Two parallel rails form the top of a welded arm that swings a ride pod about a vertical axis. From that axis, a 20 mm plate between the rails runs from 100 mm in front to 240 mm behind, flush with their tops. At the back each rail meets a sloping tube, 100 mm high and 50 mm wide outside, that falls at 45°; their middle lines cross 268 mm behind the axis. Cross-pieces 50 mm square meet the rail 126 mm in front and 119 mm behind. A 26 mm cable bundle, with plugs about 20 mm square, must pass through from the front, which has to end within 180 mm of the axis. Each rail bends with up to 0.4 kN m and takes 4.5 kN lengthwise; sway at the pod matters more than strength. Yearly need: 24.

The rail has to join a 100 × 50 tube and carry cables inside, so I use the same outside section in S235, with a 5 mm wall. The inside is 90 × 40 mm, which passes the bundle and its plugs.

Upright, the section with its rounded corners has 32,700 mm³ and 1,360 mm² of steel. Bending gives 0.4 kN m / 32,700 mm³ = 12 MPa and the lengthwise force 3 MPa. That is low on purpose: the wall is there for stiffness, and it takes the welds of a 20 mm plate well.

The back end is mitred at 22.5°, half of the 45° turn, so both tubes show the same cut face and weld all round. The front is cut square, 156 mm ahead of the axis, 5 mm beyond the first cross-piece. That makes 424 mm along the middle line. Saw cuts are the only work before welding.

The part in FreeCAD (millimetres):

```python
"""Top rail. The origin is the middle of its front end, 156 ahead of the vertical axis; x runs back along the rail and y points up."""

import math
import FreeCAD as App
import Part
from FreeCAD import Vector

RAIL_D = 100
RAIL_W = 50
RAIL_T = 5
RAIL_NOSE, RAIL_BEND = -156, 268
RAIL_LENGTH = RAIL_BEND - RAIL_NOSE
RAIL_MITRE = 22.5


def rounded_bar(length, depth, width, radius):
    bar = Part.makeBox(length, depth, width, Vector(0, -depth / 2, -width / 2))
    return bar.makeFillet(radius, [e for e in bar.Edges if e.BoundBox.XLength > length / 2])


def make_top_rail():
    stock = RAIL_LENGTH + RAIL_D
    outer = rounded_bar(stock, RAIL_D, RAIL_W, 1.5 * RAIL_T)
    inner = rounded_bar(stock, RAIL_D - 2 * RAIL_T, RAIL_W - 2 * RAIL_T, RAIL_T / 2)
    tube = outer.cut(inner)

    # the back end is mitred, longest at the top
    slope = RAIL_D * math.tan(math.radians(RAIL_MITRE))
    outline = Part.makePolygon([
        Vector(-RAIL_D, -RAIL_D, -RAIL_W),
        Vector(RAIL_LENGTH - slope, -RAIL_D, -RAIL_W),
        Vector(RAIL_LENGTH + slope, RAIL_D, -RAIL_W),
        Vector(-RAIL_D, RAIL_D, -RAIL_W),
        Vector(-RAIL_D, -RAIL_D, -RAIL_W),
    ])
    keep = Part.Face(outline).extrude(Vector(0, 0, 2 * RAIL_W))
    return tube.common(keep).removeSplitter()


result = make_top_rail()
Part.show(result)
```
